- Closes a 101.6 mm port in ultra-high vacuum, lifted onto its seat by four links.
- Datum: port axis, and the plane of the links' upper pins (z = 0).
- Seat: flat, 102.6 to 115 mm in diameter, at z = 11.0 mm when shut. Seal: O-ring 104 × 4 mm, squeezed 0.8 mm, metal not touching.
- Links, 6 mm thick on 5 mm dowels: two at x = ±42, y = 26 mm; two at y = −56 mm, outside two 11 mm rollers on the same dowel, which meet the case's end wall at y = −61.5 mm as the gate shuts. Between the rollers, 7.4 mm is left for the gate.
- Lowered, it rests on pockets at z = −4.2 mm; the carriage's top is at z = 4.3 mm, and the head of its drive pin, also under the disc, reaches z = 5.5 mm.
- A 9 mm spring along y, at x = 0, z = 0, pushes it toward −y at y = −18 mm.
- Wheels stand 120.6 mm apart beside it.
- Load: 1,250 N from the seal plus 950 N of pressure.
- 150 °C; 400 a year.

Disc and lugs are milled from one 304 blank, so there are no joints to trap gas. The disc is 120 mm across, which passes between the wheels, and 4.8 mm thick. How far it bows between the four links is still to be tested.

Its face lies at z = 10.6 mm, 0.4 mm from the seat when shut. The groove is 2.8 mm deep, which gives the 0.8 mm squeeze. It is a dovetail with a 3.6 mm mouth, so the 4 mm cord cannot fall out. The cutter enters through a 7 mm hole inside the seal line; this hole also vents the groove.

Two rear lugs, 16 mm wide, straddle their links in 6.4 mm slots. The nose lug is 7 mm wide to fit between the rollers. All end at z = −4.2 mm, and the rear two rest in the carriage's pockets. Dowel holes of 4.99 mm give a light press. A small lug at y = −18 mm takes the spring.

The part in OpenSCAD (millimetres):

```openscad
// Gate. The origin is on the port axis, 0.7 mm below the plane of the links' upper pins,
// so heights here are 0.7 mm more than in the brief.

$fn = 96;

CASE_END_Y = -64.5;
WALL = 3;  // of the case; the rollers meet the inside of its end
ROOM_END_Y = CASE_END_Y + WALL;
EDGE_BREAK = 0.5;
// a dovetail keeps the O-ring in the gate
GROOVE_DEPTH = 2.8;
GROOVE_ANGLE = 60;
DOVETAIL_D = 6.5;
DROP_HOLE_D = 7;
LEAD_IN = 0.3;
DOWEL_D = 5;
DOWEL_SEAT_D = 4.99;
LINK_X = 42;
LINK_Y = 26;
SWING_T = 6;
SWING_SLOT = 6.4;
SWING_PIVOT_Z = -7.2;
RISE_OPEN = 7.9;
GATE_PIN_Z = SWING_PIVOT_Z + RISE_OPEN;
GATE_D = 120;
GATE_FACE_Z = 11.3;
GATE_BACK_Z = 6.5;
LUG_Z = -3.5;
LUG_W = 16;
LUG_L = 8.4;
NOSE_LUG_W = 7;
GATE_SEAL_ID = 104;
GATE_CORD = 4;
GATE_GROOVE_FLOOR = 6.8;
GATE_DROP_HOLE_X = 46;
GATE_SEAL_R = (GATE_SEAL_ID + GATE_CORD) / 2;
ROLLER_D = 11;
NOSE_Y = ROOM_END_Y + ROLLER_D / 2;
SPRING_LUG_Y = -18;
SPRING_LUG_W = 8;
REAR_LINKS = [for (s = [1, -1]) [s * LINK_X, LINK_Y]];
GATE_LUGS = [
    for (p = REAR_LINKS) [p[0], p[1], LUG_W],
    [0, NOSE_Y, NOSE_LUG_W]
];
ROUND_FN = 192;  // facets of the large diameters
eps = 0.01;

// Section of a groove that keeps its O-ring, as [distance from its middle, height from the face].
function dovetail(floor_w) =
    let (mouth = floor_w / 2 - GROOVE_DEPTH / tan(GROOVE_ANGLE))
    [
        [-mouth, eps], [-mouth, 0], [-floor_w / 2, -GROOVE_DEPTH],
        [floor_w / 2, -GROOVE_DEPTH], [mouth, 0], [mouth, eps]
    ];

// The round outline of the gate, with its face edge chamfered.
module outline() {
    r = GATE_D / 2;
    rotate_extrude($fn = ROUND_FN)
        polygon([
            [0, LUG_Z - eps], [r, LUG_Z - eps], [r, GATE_FACE_Z - EDGE_BREAK],
            [r - EDGE_BREAK, GATE_FACE_Z], [0, GATE_FACE_Z]
        ]);
}

module lugs() {
    translate([0, 0, LUG_Z])
        linear_extrude(GATE_BACK_Z - LUG_Z + eps) {
            difference() {
                for (lug = GATE_LUGS)
                    translate([lug[0], lug[1]])
                        square([lug[2], LUG_L], center = true);
                for (p = REAR_LINKS)
                    translate(p)
                        square([SWING_SLOT, LUG_L + 2 * eps], center = true);
            }
            translate([-SPRING_LUG_W / 2, SPRING_LUG_Y - SWING_T])
                square([SPRING_LUG_W, SWING_T]);
        }
}

module seal_groove() {
    translate([0, 0, GATE_FACE_Z]) {
        rotate_extrude($fn = ROUND_FN)
            translate([GATE_SEAL_R, 0])
                polygon(dovetail(GATE_GROOVE_FLOOR));
        // the cutter's way in, from inside the seal; it vents the groove
        translate([GATE_DROP_HOLE_X, 0, 0])
            rotate([90, 0, 90])
                linear_extrude(GATE_SEAL_R - GATE_DROP_HOLE_X)
                    polygon(dovetail(DOVETAIL_D));
        translate([GATE_DROP_HOLE_X, 0, -GROOVE_DEPTH])
            cylinder(d = DROP_HOLE_D, h = GROOVE_DEPTH + eps);
    }
}

// A dowel seat down along -z, with a 45 degree lead-in at its mouth.
module dowel_hole(depth) {
    r = DOWEL_SEAT_D / 2;
    mouth = DOWEL_D / 2 + LEAD_IN;
    rotate_extrude()
        polygon([
            [0, -depth - eps], [r, -depth - eps], [r, r - mouth],
            [mouth + eps, eps], [0, eps]
        ]);
}

difference() {
    intersection() {
        outline();
        union() {
            translate([-GATE_D / 2 - 1, -GATE_D / 2 - 1, GATE_BACK_Z])
                cube([GATE_D + 2, GATE_D + 2, GATE_FACE_Z - GATE_BACK_Z + 1]);
            lugs();
        }
    }
    seal_groove();
    for (lug = GATE_LUGS) {
        side = lug[0] < 0 ? -1 : 1;
        translate([lug[0] + side * lug[2] / 2, lug[1], GATE_PIN_Z])
            rotate([0, side * 90, 0])
                dowel_hole(lug[2]);
    }
}
```
